- Carries four ring-shaped conductors behind a servo motor's winding and keeps them apart.
- Datums: motor axis, and the plane of the twelve coil guards that it rests on. Angles count anticlockwise seen from the motor's shaft end, so clockwise seen from behind the ring.
- Guards: one every 30° from 0°, 33.6 mm wide, between 71.35 and 73.35 mm from the axis. The coils end 1.2 mm below the plane.
- Conductors: copper, 3.2 wide and 1.3 thick, centred on radii 52.55 (star), 58.55 (U), 64.55 (V) and 70.55 (W).
- Coil ends, 1.6 mm wire, rise to W at 90° and 240°, V at −30° and 120°, U at 0° and 210°, and the star at 30°, 60°, 150°, 180°, 270° and 300°.
- Housing bore: radius 82.4. Bearing hub inside: radius about 38.
- 220 V between phases; varnished and baked in place.
- Quantity: 10,000 a year.

Phases at 220 V lie side by side here, so the ring is moulded in flame-retardant PBT-GF30 with a groove for each conductor.

The grooves are 3.4 mm wide, 0.2 mm more than the copper. Ribs of 2.6 mm between them keep neighbours 2.8 mm apart when centred in their grooves. They rise 1.9 mm from the floor, 0.6 mm above the copper, which makes the way over the plastic about 4 mm.

The floor is 1.8 mm thick and separates the conductors from the coils below. Twelve 2.1 mm holes let the coil ends through at their own radius and angle, so each wire can reach only its own conductor.

A 2.5 mm skirt passes outside the guards' corners and centres the ring. Three lugs, 4.2 mm wide, drop between guards and set its angle. Its outside is R77.6, which leaves 4.8 mm to the earthed housing.

The model, in build123d:

```python
"""Connection ring. Four grooves for the bars, open toward -z; z = 0 lies on the insulators' outer guards."""

import math
from build123d import *

SLOTS = 12
YOKE_FACE = 72.5
HALF_SLOT = 180 / SLOTS
FILM_T = 0.25
SKIRT_T = 0.8
SKIRT_PLAY = 0.1
GUARD_T = 2
OUTER_GUARD = (33.6, 14)
WIRE_D = 1.6
COIL_INSET = FILM_T + SKIRT_PLAY + SKIRT_T
COIL_OUTER = YOKE_FACE - COIL_INSET
RING_FLOOR, RING_RIB, RING_RIM, RING_RIB_H, RING_OUTER_R, RING_SKIRT_L = 1.8, 2.6, 1.2, 1.9, 77.6, 2.5  # ribs keep the phases 2.8 apart straight through the plastic, and about 4 along its surface
BAR_W = 3.2
BAR_PLAY = 0.2
BAR_HOLE = 1.7
BAR_R = {name: COIL_OUTER - WIRE_D / 2 - k * (BAR_W + BAR_PLAY + RING_RIB) for name, k in (("N", 3), ("U", 2), ("V", 1), ("W", 0))}
BAR_TEETH = {"U": (0, 210), "V": (-30, 120), "W": (90, 240), "N": (30, 60, 150, 180, 270, 300)}


def polar(r, angle):
    return r * math.cos(math.radians(angle)), r * math.sin(math.radians(angle))


def outline(points, plane=Plane.XZ):
    """A closed outline through points (a, b), or (a, b, radius) at a rounded corner."""
    with BuildSketch(plane) as section:
        with BuildLine():
            Polyline(*[p[:2] for p in points], close=True)
        make_face()
        for a, b, radius in (p for p in points if len(p) > 2):
            fillet(section.vertices().sort_by_distance((a, b, 0))[0], radius)
    return section.sketch


def bar_holes(name):
    return [polar(BAR_R[name], angle) for angle in BAR_TEETH[name]]


half, floor, crest = (BAR_W + BAR_PLAY) / 2, -RING_FLOOR, -RING_FLOOR - RING_RIB_H
inner, skirt = BAR_R["N"] - half - RING_RIM, math.hypot(COIL_OUTER + GUARD_T, OUTER_GUARD[0] / 2)
grooves = [p for r in BAR_R.values() for p in ((r - half, crest), (r - half, floor), (r + half, floor), (r + half, crest))]
rim = BAR_R["W"] + half + RING_RIM
with BuildPart() as ring:
    revolve(outline([(inner, 0), (inner + 0.1, crest), *grooves, (rim, crest), (rim, floor, 0.5), (RING_OUTER_R, floor, 0.5), (RING_OUTER_R, RING_SKIRT_L), (skirt + 0.3, RING_SKIRT_L), (skirt, 0)]), Axis.Z)
    with BuildSketch():
        with PolarLocations(skirt - 0.3, 3, 90 + HALF_SLOT):
            Rectangle(2.4, 4.2)  # lugs between two guards clock the ring
    extrude(amount=RING_SKIRT_L)
    with Locations(*[p for name in BAR_R for p in bar_holes(name)]):
        Hole(BAR_HOLE / 2 + 0.2)

result = ring.part
```
